- Job: cover a pocket adapter's board, locate it, and show three status lights. 10,000 a year.
- Datum: centre of the case's underside, y to the rear. The bottom shell meets this part at z = 6, outline 74 x 115, with lips 0.9 thick, 1.2 high and 100 long just outside x = ±35.
- Board top at z = 5.5, 1.6 thick. Screw holes at (±20, ±46); 2.2 mm thread-forming screws reach z = 11.7. Locating holes of 2.2 at (-26.5, 2) and (26.5, -40).
- Tallest parts, 4.25 above the board, lie within 22 of the centreline.
- Light guides at x = -26.5, y = -45, -39.8 and -34.6: foot 4.4 x 2.1, stem 1.8 up to z = 9.8, tip 0.9 up to z = 12.
- Mini-B socket, top at z = 9.4, nose at y = -56.1; grips to 10.6 x 8.5; upward tug 30 N on the grip, at y = -75. Below the socket, two ribs of the bottom shell hold up the board from its front edge back to y = -48.1.
- Two cable reliefs in the rear wall at x = ±11, centred on z = 6, necks 10.5 x 7.2, sides leaning in 0.3 per mm; 40 N each.
- Total height at most 18.

Height is only needed near the middle, so the roof is an arch of 130 mm radius that peaks at 15 mm. It is injection-moulded ABS with a 2 mm wall. The rims' end faces, 9 mm high, lean in by 1° towards the roof. The sunk walls' outer faces, 7.5 mm high, and the floor of the socket's port lean out by 1°, since the tool forms those from below. Upright faces would scrape along the steel as the part leaves the tool. The leans start at the seam, so the outline there stays 74 x 115, and the end walls are sunk by 1 mm there and by 0.74 mm under the roof.

Bosses of 4.4 mm come down to the board's top and clamp it at the screws. Their 1.8 mm pilots have funnel mouths and stop at 12.3, about 1 mm inside the outer skin. Two 2 mm pegs go through the board and 0.8 mm beyond. Their chamfered ends find the holes before any screw is driven.

Each light guide stands in a 2 mm bore that narrows to a 1.1 mm hole in the roof, and its boss stops 0.2 mm above the foot, so the guide can't fall out. Two ribs, 1.1 x 7 mm, hang 0.1 mm above the socket. The tug levers on their front ends with about 30 x (20 + 7) / 7 = 116 N, or 26 MPa on the first 2 mm. That needs a test.

The part in CadQuery (millimetres):

```python
"""Top shell."""

import math
import cadquery as cq

DRAFT = 1.5
LEAN = math.tan(math.radians(DRAFT))
LENGTH, WIDTH, HEIGHT, SEAM = 115, 74, 15, 6
CROWN_R, SHOULDER_R = 130, 4
RIM, END_SUNK = 1.5, 1  # the rear wall is sunk like the front one
WALL, END_WALL, ROOT_R = 2, 1.6, 0.5
PLAY, GAP = 0.1, 0.2  # clearances of the mouldings: on each side of a seat, and at an end
END_OUT = LENGTH / 2 - END_SUNK
END_IN = END_OUT - END_WALL
LIP_T, LIP_H, LIP_L = 0.9, 1.2, 100
RIB_T = 1.1
BOARD_T = 1.6
BOARD_TOP = 5.5
BOARD_Z = BOARD_TOP - BOARD_T
SCREWS = [(x, y) for x in (-20, 20) for y in (-46, 46)]
SCREW_CLEAR = 2.5
SCREW_PILOT = 1.8
BOSS_D = 4.4
PILOT_TOP = 12.3
PEGS, PEG_D, PEG_OUT, LEAD_IN = [(-26.5, 2), (26.5, -40)], 2, 0.8, 0.4  # two pegs of the top shell find the board before its screws do
LIGHTS = [(-26.5, -45 + 5.2 * k) for k in range(3)]
LIGHT_D = 1.1
GUIDE_FOOT = (4.4, 2.1)
GUIDE_D = 2
GUIDE_SEAT = 10
GUIDE_BOSS_D = 3.9
MINI_OPENING = (6.9, 3.1)
SOCKET_T = 0.4
SOCKET_RIB_L, SOCKET_RIB_PITCH = 7, 4  # ribs over the socket take an upward tug on the plug, together with the bottom shell's ribs under the board
SOCKET_H = MINI_OPENING[1] + 2 * SOCKET_T
SOCKET_Z = BOARD_TOP + SOCKET_H / 2
WINDOW, PORT, PORT_SUNK = (8.6, 4.6), (12.4, 8.8), 0.6
LEAD_X = 11
RELIEF_NECK = (10.5, 7.2)


def prism(section, y0, y1, z=0):
    """The section, square to the leads, run from y0 to y1."""
    return cq.Workplane("XZ", origin=(0, y0, z)).placeSketch(section).extrude(y0 - y1)


def oblong(size, r):
    return cq.Sketch().rect(*size).vertices().fillet(r)


def case_section(inset=0):
    x = WIDTH / 2 - inset
    side = [(x - LEAN * (SEAM - inset), inset), (x, SEAM), (x - LEAN * HEIGHT, SEAM + HEIGHT)]
    return (
        cq.Sketch()
        .polygon([*side, *[(-x, z) for x, z in side[::-1]], side[0]])
        .push([(0, HEIGHT - CROWN_R)])
        .circle(CROWN_R - inset, mode="i")
        .reset()
        .vertices(">Y")
        .fillet(SHOULDER_R - inset)
    )


def relief_section(size, grow=0, lean=0.3):
    """A rounded section that is widest on the parting line."""
    x, z = size[0] / 2 + grow, size[1] / 2 + grow
    points = [(x, 0), (x - lean * z, z), (lean * z - x, z), (-x, 0), (lean * z - x, -z), (x - lean * z, -z)]
    return cq.Sketch().polygon([*points, points[0]]).vertices(">Y or <Y").fillet(0.8)


def cones(places, z, d0, d1, height):
    """Upright cones, d0 wide at z and d1 wide at their tops."""
    return cq.Workplane(
        obj=cq.Compound.makeCompound(
            [cq.Solid.makeCone(d0 / 2, d1 / 2, height, cq.Vector(x, y, z)) for x, y in places]
        )
    )


def pins(places, z, d, height, draft):
    """Round pins, d wide at z, that widen upward by the draft angle."""
    return cones(places, z, d, d + 2 * height * math.tan(math.radians(draft)), height)


def leaning_block(y, draft):
    """A block with its ends at -y and y on the seam, leaning in by the draft angle towards the roof."""
    lean = HEIGHT * math.tan(math.radians(draft))
    low, high = SEAM - HEIGHT, SEAM + HEIGHT
    points = [(-y - lean, low), (y + lean, low), (y - lean, high), (lean - y, high)]
    return cq.Workplane("YZ").polyline(points).close().extrude(WIDTH, both=True)


def half_case():
    """The hollow shell above the seam, with its ports."""
    room = (
        cq.Workplane(origin=(0, 0, SEAM))
        .rect(WIDTH, 2 * END_IN)
        .extrude(HEIGHT, taper=1)
        .intersect(prism(case_section(WALL), -LENGTH, LENGTH))
    )
    room = (
        room.edges()
        .filter(lambda e: abs(e.Center().y) > END_IN - 1 and abs(e.Center().z - SEAM) > 0.01)
        .fillet(ROOT_R)
    )
    case = (
        prism(case_section(), -LENGTH, LENGTH)
        .intersect(leaning_block(LENGTH / 2, 1))
        .cut(cq.Workplane().box(2 * WIDTH, 2 * LENGTH, SEAM, centered=(True, True, False)))
        .cut(room)
    )
    # the tool forms the sunk walls and the port's floor from below, so they lean out
    case = case.cut(prism(case_section(RIM), -LENGTH, LENGTH).cut(leaning_block(END_OUT, -1)))
    case = case.cut(prism(oblong(PORT, 1.6), -LENGTH, 0, SOCKET_Z).cut(leaning_block(END_OUT - PORT_SUNK, -1)))
    case = case.cut(prism(oblong(WINDOW, 0.8), -LENGTH, 1 - END_IN, SOCKET_Z))
    neck = prism(relief_section(RELIEF_NECK, PLAY), END_IN - 1, LENGTH, SEAM)
    for x in (-LEAD_X, LEAD_X):
        case = case.cut(neck.translate((x, 0, 0)))
    return case


def socket_ribs(z0, z1):
    """Two ribs behind the front wall, with their crests at z0 and their roots at z1."""
    grow = 2 * (z1 - z0) * math.tan(math.radians(0.5))
    return (
        cq.Workplane(origin=(SOCKET_RIB_PITCH / 2, -END_IN - 0.2 + SOCKET_RIB_L / 2, z0))
        .rect(RIB_T, SOCKET_RIB_L)
        .workplane(offset=z1 - z0)
        .rect(RIB_T + grow, SOCKET_RIB_L + grow)
        .loft()
        .mirror("YZ", union=True)
    )


bosses = (
    pins(SCREWS, BOARD_TOP, BOSS_D, HEIGHT, 1)
    .union(pins(LIGHTS, BOARD_TOP + GUIDE_FOOT[1] + GAP, GUIDE_BOSS_D, HEIGHT - SEAM, 1))
    .union(pins(PEGS, BOARD_Z - PEG_OUT, PEG_D, HEIGHT, 0.5))
    .faces("<Z")
    .edges()
    .chamfer(LEAD_IN)
    .intersect(prism(case_section(WALL / 2), -END_IN, END_IN))
)

rebate = (  # rebate for the lips
    cq.Workplane(origin=(0, 0, SEAM))
    .rect(WIDTH - 2 * (WALL - LIP_T - PLAY), LIP_L + 3 * GAP)
    .extrude(LIP_H + GAP, taper=5)
)
shell = half_case().cut(rebate).union(bosses)
ceiling = sorted(shell.faces().vals(), key=lambda f: f.Area())[-2]
shell = shell.newObject([e for wire in ceiling.innerWires() for e in wire.Edges()]).fillet(ROOT_R)
shell = shell.union(socket_ribs(BOARD_TOP + SOCKET_H + PLAY, HEIGHT - WALL / 2))
shell = shell.cut(pins(SCREWS, BOARD_TOP, SCREW_PILOT, PILOT_TOP - BOARD_TOP, -0.6))
for d, top in ((GUIDE_D, GUIDE_SEAT), (LIGHT_D, HEIGHT)):
    shell = shell.cut(cq.Workplane().pushPoints(LIGHTS).circle(d / 2).extrude(top))
for places, z, mouth_d, bore_d in ((SCREWS, BOARD_TOP, SCREW_CLEAR, SCREW_PILOT - 0.1), (LIGHTS, GUIDE_SEAT, GUIDE_D, LIGHT_D)):  # funnels
    shell = shell.cut(cones(places, z, mouth_d, bore_d, 2 * LEAD_IN))

result = shell
```
